- Passes a finger's press to a small switch inside a toy quadcopter.
- Datum: tip of the switch's plunger at rest, z up. The plunger is 2.0 mm across, moves 0.25 mm and needs 1.6 N.
- Guide: a round bore of 2.2 mm on the same axis, from z 0.6 to 3.0.
- Above the guide, a square well 9.9 mm wide, with 2.15 mm corners, starts at z 3.0.
- A cover panel closes the well: flat underside at z 4.7, round hole of 8.5 mm, outer surface at about z 6.3.
- The switch must never be held down by the cover, and the button must not fall out or turn.
- It must be found by touch.
- 200,000 a year.

One ABS moulding does it, parted under its flange. The round cap is 8.2 mm across, and its top ends at z 6.3, level with the panel. Below it a 9.6 mm square flange sits in the square well, so the button cannot turn or come out through the round hole.

The flange's upper face is at z 4.5, 0.2 mm under the panel. That free play keeps the cover from pressing the switch. Its lower face is 0.5 mm above the well's floor, so the switch reaches the end of its 0.25 mm first.

A 2 mm stem runs down to the plunger, with about 0.1 mm of room each side in the guide. It stops an off-centre press from tipping the cap far. The cap is hollow round the stem, under a 1.2 mm roof, which avoids a thick lump. A 0.2 mm deep power mark tells the finger where it is.

CAD program (OpenSCAD, mm):

```openscad
// Power button. Its origin is the middle of the cap's top, 6.3 mm above the plunger's tip; z is up.
// BUTTON_TOP, BUTTON_FLANGE_Z and FLIGHT_AT are places in the whole quadcopter, where the plunger's tip is at z 40.5.

$fn = 96;

WALL = 1.0;
BUTTON_D = 8.2;
BUTTON_TOP = 46.8;
BUTTON_FLANGE_W = 9.6;
BUTTON_FLANGE_Z = 45.0;
STEM_D = 2.0;
BOARD_T = 0.8;
FLIGHT_AT = [0, -7, 38.2];
PLUNGER_H = 1.5;

stem_end = FLIGHT_AT[2] + BOARD_T + PLUNGER_H - BUTTON_TOP;
flange = BUTTON_FLANGE_Z - BUTTON_TOP;
inside = BUTTON_D / 2 - WALL;
cap_under = -1.2;
cap_round = 0.4;
flange_round = 2;
mark_depth = 0.2;
eps = 0.01;

module cap() {
    rotate_extrude()
        polygon(concat(
            [[0, flange - eps], [BUTTON_D / 2, flange - eps]],
            [for (a = [0 : 5 : 90])
                [BUTTON_D / 2 - cap_round + cap_round * cos(a), -cap_round + cap_round * sin(a)]],
            [[0, 0]]
        ));
}

module button_flange() {
    translate([0, 0, flange - WALL])
        linear_extrude(WALL)
            offset(r = flange_round)
                square(BUTTON_FLANGE_W - 2 * flange_round, center = true);
}

module hollow() {
    translate([0, 0, flange - WALL - eps])
        cylinder(r = inside, h = cap_under - flange + WALL + eps);
}

module stem() {
    rotate_extrude()
        polygon([
            [0, cap_under + eps],
            [0, stem_end],
            [STEM_D / 2 - 0.24, stem_end],
            [STEM_D / 2 - 0.04, stem_end + 0.2],
            [STEM_D / 2 + 0.02, cap_under],
            [STEM_D / 2 + 0.02, cap_under + eps]
        ]);
}

module mark() {
    difference() {
        circle(2.3);
        circle(1.7);
        translate([0, -2])
            square([1.9, 2], center = true);
    }
    translate([0, -1.4])
        square([0.6, 2.8], center = true);
}

difference() {
    union() {
        // Flange, hollow and stem
        difference() {
            union() {
                cap();
                button_flange();
            }
            hollow();
        }
        stem();
    }
    // The sunk mark by which a finger finds it
    translate([0, 0, -mark_depth])
        linear_extrude(mark_depth + eps)
            mark();
}
```
